- Base of a six-arm spraying drone's body. Datum: centre, arms every 60° from +x, +y rearward.
- Arms: M4 at 131 and 190 mm out, 28.5 mm to each side; class 10.9 screws, set at 4.4 N m.
- Leg sockets centred at (±107.9, ±68): four M4 on a 36 mm circle, at 45°.
- Canopy: M4 at radius 174, at 30, 150, 210, 270 and 330°. Its rim reaches 207 mm over the arms and 186 mm between them; stay inside it.
- M3: posts at radius 96, every 60° from 30°; board at radius 64, at 30, 150, 210 and 330°; manifold (±9, −87); battery connector (±32, 160).
- An 8 mm hose rises into the arms at 0, 60, 120 and 180°, near radius 157. A pump lead with a 16 x 8 mm plug passes at 47°, radius 158.
- Each arm pulls 3.0 kN in plane; a landing puts 47 N m into each leg, shared with an upper plate.
- Outdoors, spray chemicals. 600 a year.

The arms load this plate in its own plane, which suits a flat sheet. The leg sockets also bend it, but share that with the upper plate; the metal round them is to be tested. I take 2 mm 7075-T6, laser-cut and then anodised, because bare 7075 pits under spray chemicals. Each screw passes on 3.0 / 4 = 0.75 kN by friction. At 4.4 N m it clamps with about 4.4 / (0.2 x 4) = 5.5 kN, so this takes a friction coefficient of 0.14, which clean, dry faces give. If a joint slipped, the M4 screw would bear on 4 x 2 mm at 94 MPa, which 7075 stands easily.

The outline follows the canopy's rim 5 mm inside it, with lobes to 202 mm and recesses to 181 mm. Corners are rounded to 6 mm. Holes are 4.5 mm for M4 and 3.4 mm for M3.

Each hose gets a 36 x 13 mm slot, long in the arm's direction because the hose climbs into the arm at a slant. The pump lead's slot is 20 x 14 mm, so the plug passes even with a rubber grommet's 1 mm wall inside. The two arms without a hose have 40 x 32 mm windows, and a 66 x 44 mm window lies between them; together they save about 29 g.

The part in CadQuery (millimetres):

```python
"""Bottom plate."""

import math
import cadquery as cq

ARM_Z = 520
ARM_ANGLES = range(0, 360, 60)
BAY_ANGLES = range(30, 360, 60)
NOZZLE_ANGLES = (0, 60, 120, 180)
SIDES = (1, -1)
CLEAR = {3: 3.4, 4: 4.5, 5: 5.5, 6: 6.4}
LOBE_R, LOBE_HALF, RECESS_R, RECESS_HALF = 207, 31, 186, 33
LUG_R = 174
LUG_ANGLES = (30, 150, 210, 270, 330)
PLATE_T = 2
PLATE_GAP = 50
PLATE_TOP = PLATE_GAP / 2 + PLATE_T
PLATE_INSET, PLATE_CORNER = 5, 6
LOBE_WINDOW_R, LOBE_WINDOW, FRONT_WINDOW_Y, FRONT_WINDOW = 158, (40, 32, 12), -140, (66, 44, 12)
HOSE_SLOT_R = 157
HOSE_SLOT = (36, 13, 6)
POST_R = 96
PUMP_GLAND_ANGLE = 47
LEAD_SLOT_R = 158
LEAD_SLOT = (20, 14, 5)
BOARD_HOLE_R = 64
BOARD_HOLE_ANGLES = (30, 150, 210, 330)
HOLDER_Y = 160
HOLDER_SCREW_X = 32
MANIFOLD_Y = -74
MANIFOLD_SCREW = (9, 13)
ROOT_PAD_RS = (131, 190)
ROOT_SCREW_Y = 28.5
TRACK = 562
SLEEVE_OD = 35
SKID_Z = SLEEVE_OD / 2
LEG_Y = 68
SPLAY = 20
LEG_SPAN = (ARM_Z - PLATE_TOP - SKID_Z) / math.cos(math.radians(SPLAY))
LEG_TOP_X = TRACK / 2 - LEG_SPAN * math.sin(math.radians(SPLAY))
SHOE_PCD = 36


def sin(a):
    return math.sin(math.radians(a))


def cos(a):
    return math.cos(math.radians(a))


def polar(angle, r, across=0):
    return r * cos(angle) - across * sin(angle), r * sin(angle) + across * cos(angle)


def corners(x, y):
    return [(i * x, j * y) for i in SIDES for j in SIDES]


def star(lobe_r, lobe_half, recess_r, recess_half):
    """Plan of the body: a lobe over each arm and a recess between each two."""
    return [p for a in ARM_ANGLES for p in (polar(a, lobe_r, -lobe_half), polar(a, lobe_r, lobe_half), polar(a + 30, recess_r, -recess_half), polar(a + 30, recess_r, recess_half))]


def opening(size, at, angle=0):
    """Cutter for a window or slot: size is length, width and corner radius."""
    length, width, corner = size
    return (
        cq.Workplane("XY", origin=(*at, 0))
        .transformed(rotate=(0, 0, angle))
        .rect(length, width)
        .extrude(PLATE_T)
        .edges("|Z")
        .fillet(corner)
    )


ROOT_HOLES = [(r, s * ROOT_SCREW_Y) for r in ROOT_PAD_RS for s in SIDES]
ROOT_SCREWS = [polar(a, *hole) for a in ARM_ANGLES for hole in ROOT_HOLES]
POSTS = [polar(a, POST_R) for a in BAY_ANGLES]
BOARD_HOLES = [polar(a, BOARD_HOLE_R) for a in BOARD_HOLE_ANGLES]
SHOE_HOLES = [polar(a, SHOE_PCD / 2) for a in range(45, 360, 90)]
LEG_TOPS = corners(LEG_TOP_X, LEG_Y)
SHOE_SCREWS, SHOE_TIES = ([(x + u, y + v) for x, y in LEG_TOPS for u, v in SHOE_HOLES if s * u * x > 0] for s in SIDES)  # outboard and inboard
LUG_SCREWS = [polar(a, LUG_R) for a in LUG_ANGLES]
MANIFOLD_SCREWS = [(s * MANIFOLD_SCREW[0], MANIFOLD_Y - MANIFOLD_SCREW[1]) for s in SIDES]
HOLDER_SCREWS = [(s * HOLDER_SCREW_X, HOLDER_Y) for s in SIDES]

plate = (
    cq.Workplane("XY")
    .polyline(star(LOBE_R - PLATE_INSET, LOBE_HALF - 2, RECESS_R - PLATE_INSET, RECESS_HALF + 1))
    .close()
    .extrude(PLATE_T)
    .edges("|Z")
    .fillet(PLATE_CORNER)
)
for a in ARM_ANGLES:
    r, window = (HOSE_SLOT_R, HOSE_SLOT) if a in NOZZLE_ANGLES else (LOBE_WINDOW_R, LOBE_WINDOW)
    plate = plate.cut(opening(window, polar(a, r), a))
plate = plate.cut(opening(FRONT_WINDOW, (0, FRONT_WINDOW_Y)))
plate = plate.cut(opening(LEAD_SLOT, polar(PUMP_GLAND_ANGLE, LEAD_SLOT_R), PUMP_GLAND_ANGLE))

plate = (
    plate
    .pushPoints([*ROOT_SCREWS, *SHOE_SCREWS, *SHOE_TIES, *LUG_SCREWS])
    .circle(CLEAR[4] / 2)
    .cutBlind(PLATE_T)
    .pushPoints([*POSTS, *BOARD_HOLES, *MANIFOLD_SCREWS, *HOLDER_SCREWS])
    .circle(CLEAR[3] / 2)
    .cutBlind(PLATE_T)
)

result = plate
```
